Staff pull, push and steer a 100 kg cart by this grip, with oily hands and up to 300 N in any direction. It stands on a flat recess about 200 × 38 mm with round ends in the cart's side; 82 mm either side of the recess's centre, 8 mm holes in a 3 mm skin lead to steel posts with M6 threads 12 mm deep. The yearly need is 400.

The grip needs strength, a warm surface and no paint to wear off. I mould it in PA6-GF30, coloured through.

It is a bow on two round feet of 34 mm, 198 mm long, standing 35 mm out. The grip is about 19 × 13 mm in the middle, with 22 mm behind it for fingers.

It is hollow from behind with 3 mm walls, which avoids sink marks and long cooling. The fingers pull on the edges of these walls, and square ones would cut into them at 300 N, so both edges of each wall have a 1 mm radius all along the finger room. The tool parts where the outer radius runs into the grip's side, and can leave flash there, which is trimmed off. As a simple beam, 300 N × 164 / 4 = 12,300 Nmm. Pulled outward, the open section has a modulus of about 195 mm³, so it sees about 63 MPa. Pulled up or down it has about 480 mm³ and sees about 26 MPa. Both are below the roughly 100 MPa of the moist material.

The screws go in from outside, down 11.5 mm wells to seats 12 mm above the foot, so an M6 × 25 gets 10 mm of thread. All walls have 1.5° of draft along one pull, and the tool needs no slides.

The part in CadQuery (millimetres):

```python
"""Handle."""

import math
import cadquery as cq

CLEAR = {2: 2.2, 2.5: 2.9, 3: 3.4, 4: 4.5, 5: 5.5, 6: 6.6, 8: 9}
HANDLE_SPAN = 164
HANDLE_END = 34
HANDLE_GRIP = (20, 13)
HANDLE_OUT = 35
HANDLE_WALL, HANDLE_SEAT, HANDLE_WELL, MOULD_DRAFT = 3, 12, 11.5, 1.5
HANDLE_EDGE = 1  # radius on the walls' edges, where the fingers pull


def tan(degrees):
    return math.tan(math.radians(degrees))


def corner_arcs(corners, inset=0.0):
    """Start, middle and end of each corner's arc, moved to the right of the way by inset. A sharp corner is one point."""
    out, n = [], len(corners)
    for k, (x, y, radius) in enumerate(corners):
        here = cq.Vector(x, y)
        before = (here - cq.Vector(*corners[k - 1][:2])).normalized()
        after = (cq.Vector(*corners[(k + 1) % n][:2]) - here).normalized()
        turn = math.atan2(before.cross(after).z, before.dot(after))
        halfway = (before + after).normalized()
        here = here + cq.Vector(halfway.y, -halfway.x) * (inset / math.cos(turn / 2))
        if not radius:
            points = [here]
        else:
            radius += math.copysign(1, turn) * inset
            leg = radius * abs(math.tan(turn / 2))
            middle = here + (after - before).normalized() * (radius / math.cos(turn / 2) - radius)
            points = [here - before * leg, middle, here + after * leg]
        out.append([(p.x, p.y) for p in points])
    return out


def four_quarters(corners):
    return [(sx * x, sy * y, r) for sx, sy, way in ((1, 1, 1), (1, -1, -1), (-1, -1, 1), (-1, 1, -1)) for x, y, r in corners[::way]]


def outline(arcs, at):
    """The closed wire along a run of corner arcs."""
    at = at.moveTo(*arcs[0][0])
    for k, arc in enumerate(arcs):
        if k:
            at = at.lineTo(*arc[0])
        if len(arc) == 3:
            at = at.threePointArc(arc[1], arc[2])
    return at.close()


def across(arcs, width):
    """A side view in x and z, drawn out evenly along y."""
    return outline(arcs, cq.Workplane("XZ", origin=(0, width / 2, 0))).extrude(width)


def cones(bottom, top, high, z=0.0):
    """A cone on each screw's axis."""
    return cq.Workplane("XY").newObject(
        [cq.Solid.makeCone(bottom, top, high, cq.Vector(x, 0, z)) for x in (-HANDLE_SPAN / 2, HANDLE_SPAN / 2)]
    )


HANDLE_PLAN = [(25, HANDLE_GRIP[0] / 2, 180), (HANDLE_SPAN / 2 - 20, HANDLE_END / 2, 180), ((HANDLE_SPAN + HANDLE_END) / 2, HANDLE_END / 2, 16)]


def handle_form(inset):
    """A bow on two round feet, or with inset the room inside it; z stands out from the cart's side."""
    end, foot = (HANDLE_SPAN + HANDLE_END) / 2 + 6, (HANDLE_SPAN - HANDLE_END) / 2 - 10
    plan = four_quarters(HANDLE_PLAN)
    wires = [
        outline(corner_arcs(plan, inset + z * tan(MOULD_DRAFT)), cq.Workplane("XY", origin=(0, 0, z))).val()
        for z in (0, HANDLE_OUT)
    ]
    side = [(-end, -9, 0), (-end, HANDLE_OUT - 18, 0), (-foot, HANDLE_OUT, 120), (foot, HANDLE_OUT, 120), (end, HANDLE_OUT - 18, 0), (end, -9, 0)]
    body = cq.Workplane(obj=cq.Solid.makeLoft(wires, True)).intersect(across(corner_arcs(side, inset), 60))
    # the rim of the upper faces, without the seams between them
    return (
        body.faces()
        .filter(lambda f: f.normalAt().z > 0.3)
        .edges()
        .filter(lambda e: abs(e.Center().y) > 1 or abs(e.Center().x) > HANDLE_SPAN / 2)
        .fillet(5 - inset)
    )


def handle_arch():
    """The room for the fingers."""
    foot, high = (HANDLE_SPAN - HANDLE_END) / 2, HANDLE_OUT - HANDLE_GRIP[1]
    return across(corner_arcs([(-foot - 2, 0, 0), (10 - foot, high, 18), (foot - 10, high, 18), (foot + 2, 0, 0)]), 60)


def handle_wells(more=0.0):
    """The wells for the screws' heads, or with more the bosses round them."""
    r, high = HANDLE_WELL / 2 + more, HANDLE_OUT - HANDLE_SEAT + more
    return cones(r, r + high * tan(MOULD_DRAFT), high, HANDLE_SEAT - more)


def handle_room():
    """Hollow from behind"""
    r = HANDLE_WELL / 2 + 0.5
    legs = cones(r, r + HANDLE_SEAT * tan(MOULD_DRAFT), HANDLE_SEAT)
    return handle_form(HANDLE_WALL).cut(handle_wells(HANDLE_WALL - 0.5)).cut(legs)


def handle_pins():
    return cones(CLEAR[6] / 2 + HANDLE_SEAT * tan(MOULD_DRAFT), CLEAR[6] / 2, HANDLE_SEAT)


def on_arch(face):
    """Whether a face looks down into the room for the fingers."""
    centre = face.Center()
    return (
        face.normalAt().z < -0.4
        and abs(centre.x) < (HANDLE_SPAN - HANDLE_END) / 2 + 2
        and 0.1 < centre.z < HANDLE_OUT - HANDLE_GRIP[1] + 0.1
    )


def make_handle():
    body = handle_form(0).cut(handle_room()).cut(handle_wells()).cut(handle_pins()).cut(handle_arch())
    return body.faces().filter(on_arch).edges("not |Y").fillet(HANDLE_EDGE)


result = make_handle()
```
